This cover closes the top of a drone's body and carries its upward-looking sensors. Positions are in mm: x runs aft from the body's middle, y from the centreline, and heights from the shell's top face.

- The shell's outline runs from x = -126 to 113 and is 128 wide, with corner radii of 32 in front and 14 behind.
- A 3 mm wide foam seal lies in the shell, 1.4 inside that outline. It must be pressed evenly.
- M3 threads are in the shell's top face at (-90, ±55), (24, ±55) and (92, ±52).
- It holds two cameras, 12 diameter × 10, at (42, ±27); a ranger, 22 × 10 × 8, at (52, 0); a 12 mm beacon at (14, 0); and a 12 mm panel button at (-20, 0).
- There is 18 mm free below the shell's top face, but only 8 mm above a fan ahead of x = -60.
- It works in rain at 0 to 40 °C; 150 a year.

Five sensor and switch seats in one thin cover would need a costly mould for 150 pieces, so it is sintered in PA12.

The skin is 1.6 mm thick and rises 8 mm in sloping facets, so water runs off them. The top itself is flat over 130 × 88 mm, and water can stand in its sunk panel and in the button's recess, so sensors, beacon and button are set in sealant. A flat border, 5 mm wide along the sides, covers the whole seal. At each screw a 9 mm column reaches down to the shell's face. The screws therefore clamp hard on hard, and the seal's squeeze does not depend on how far they are tightened.

The columns also part the wells over the screws from the body. The front pair ends 3.8 mm above the shell's face. Beside the middle and rear wells the skin's underside is up to 4.2 mm above it, so columns of that height would leave gaps of up to 0.4 mm and let rain into the body. The four columns there are therefore 4.5 mm high; any higher, the middle ones would stand out of the sloping skin. The screws also stand inside the seal, in wells that hold water, which would creep down the slotted holes into the body. Their heads are therefore bedded in sealant, afresh each time the cover has been off.

Sintered covers shrink unevenly. The screw holes are slots of 3.6 × 4.4 mm that point to the middle of the pattern and take this up. Cameras and ranger sit in blind pockets with only a 6 mm cable hole each, in a panel sunk by 0.6 mm. The button sits in a 1.6 mm recess.

The model, in CadQuery:

```python
"""Top cover. z = 123 is the shell's top face."""

import math
import cadquery as cq

WALL = 1.6  # sintered shells
SLOT_D, SLOT_RUN = 3.6, 0.8  # M3 holes in sintered covers are ISO 273 coarse, and slotted by so much, as the covers shrink unevenly
BODY_REAR = 112
BODY_CORNER = 14
SHELL_TOP = 123
BAND_HALF = 64
NOSE_X = -126
NOSE_R = 32
CROWN = 131
COVER_PANEL, PANEL_DEPTH, POWER_BUTTON_X = ((33, 68), 37), 0.6, -20
COVER_SCREWS = [(x, s * y) for x, y in ((-90, 55), (24, 55), (92, 52)) for s in (-1, 1)]
COVER_SEAT = 124.6
CAMERA, RANGER, BEACON_D = (12, 10), (22, 10, 8), 12
PANEL_HOLE = 12.3


def boss(d, z0, z1, places=((0, 0),)):
    """Cylinders from z0 to z1."""
    return cq.Workplane(origin=(0, 0, z0)).pushPoints(places).circle(d / 2).extrude(z1 - z0)


def slotted(d, z0, z1, places, pattern=None):
    """Short slots that point to the middle of their pattern, of which the places may be a part."""
    pattern = pattern or places
    middle_x = sum(x for x, y in pattern) / len(pattern)
    middle_y = sum(y for x, y in pattern) / len(pattern)
    slots = cq.Workplane(origin=(0, 0, z0))
    for x, y in places:
        angle = math.degrees(math.atan2(y - middle_y, x - middle_x))
        slots = slots.moveTo(x, y).slot2D(d + SLOT_RUN, d, angle)
    return slots.extrude(z1 - z0)


def rounded(x, half, radius, z, depth):
    """A plate with rounded corners between two limits in x, from z downwards."""
    return (
        cq.Workplane(origin=((x[0] + x[1]) / 2, 0, z))
        .rect(x[1] - x[0], 2 * half)
        .extrude(-depth)
        .edges("|Z")
        .fillet(radius)
    )


SIDES = (-1, 1)
COVER_CAMERAS, COVER_RANGER = [(42, s * 27) for s in SIDES], (52, 0)
COVER_BEACON, POWER_BUTTON = (14, 0), (POWER_BUTTON_X, 0)


def band_plan(z, front=NOSE_X, rear=BODY_REAR + 1, half=BAND_HALF):
    return (
        cq.Workplane(origin=(0, 0, z))
        .moveTo(front + NOSE_R, -half)
        .lineTo(rear - BODY_CORNER, -half)
        .radiusArc((rear, -half + BODY_CORNER), -BODY_CORNER)
        .lineTo(rear, half - BODY_CORNER)
        .radiusArc((rear - BODY_CORNER, half), -BODY_CORNER)
        .lineTo(front + NOSE_R, half)
        .radiusArc((front, half - NOSE_R), -NOSE_R)
        .lineTo(front, -half + NOSE_R)
        .radiusArc((front + NOSE_R, -half), -NOSE_R)
        .close()
        .val()
    )


def sensor_seats(cover, cameras, ranger, z):
    """Blind seats with a cable hole for cameras and an infrared ranger."""
    x, y = ranger
    return (
        cover
        .union(boss(CAMERA[0] + 3.4, z - 0.3, z - CAMERA[1] - 1.4, cameras))
        .union(
            cq.Workplane(origin=(x, y, z - 0.3))
            .slot2D(RANGER[0] + 3.4, RANGER[1] + 3.4)
            .extrude(-RANGER[2] - 1.1)
        )
        .cut(
            cq.Workplane(origin=(x, y, z + 2))
            .slot2D(RANGER[0] + 0.3, RANGER[1] + 0.3)
            .extrude(-RANGER[2] - 2)
        )
        .cut(boss(CAMERA[0] + 0.3, z + 6, z - CAMERA[1], cameras))
        .cut(boss(6, z, z - CAMERA[1] - 4, cameras + [ranger]))
    )


def make_top_cover():
    skin = cq.Solid.makeLoft(
        [band_plan(SHELL_TOP), band_plan(COVER_SEAT), band_plan(127.5, -102, 110, 60), band_plan(CROWN, -56, 74, 44)],
        True,
    )
    cavity = cq.Solid.makeLoft(
        [band_plan(SHELL_TOP, -114, 108, 59), band_plan(125.7, -101, 107, 57), band_plan(CROWN - WALL, -55, 73, 43)],
        True,
    )
    cover = cq.Workplane(obj=skin).cut(cq.Workplane(obj=cavity))

    cover = cover.union(slotted(9, SHELL_TOP, 126.8, COVER_SCREWS[:2], COVER_SCREWS))
    cover = cover.union(slotted(9, SHELL_TOP, 127.5, COVER_SCREWS[2:], COVER_SCREWS))  # the skin is higher here, and the columns must meet it all round the wells
    cover = cover.cut(slotted(6.4, COVER_SEAT, CROWN, COVER_SCREWS))  # the heads are bedded in sealant, as the screws stand inside the seal
    cover = cover.cut(slotted(SLOT_D, SHELL_TOP, CROWN, COVER_SCREWS))

    (start, end), half = COVER_PANEL
    cover = cover.union(rounded((start - 2, end + 2), half + 2, 8, CROWN - WALL, PANEL_DEPTH))
    cover = cover.cut(rounded((start, end), half, 6, CROWN, PANEL_DEPTH))

    cover = cover.union(boss(19, CROWN - 2 * WALL, CROWN - WALL, [POWER_BUTTON]))
    cover = cover.cut(boss(15.6, CROWN - WALL, CROWN, [POWER_BUTTON]))
    cover = cover.cut(boss(PANEL_HOLE, CROWN - 2 * WALL, CROWN - WALL, [POWER_BUTTON]))

    cover = sensor_seats(cover, COVER_CAMERAS, COVER_RANGER, CROWN - PANEL_DEPTH)
    return cover.cut(boss(BEACON_D + 0.3, CROWN, CROWN - 3, [COVER_BEACON]))


result = make_top_cover()
```
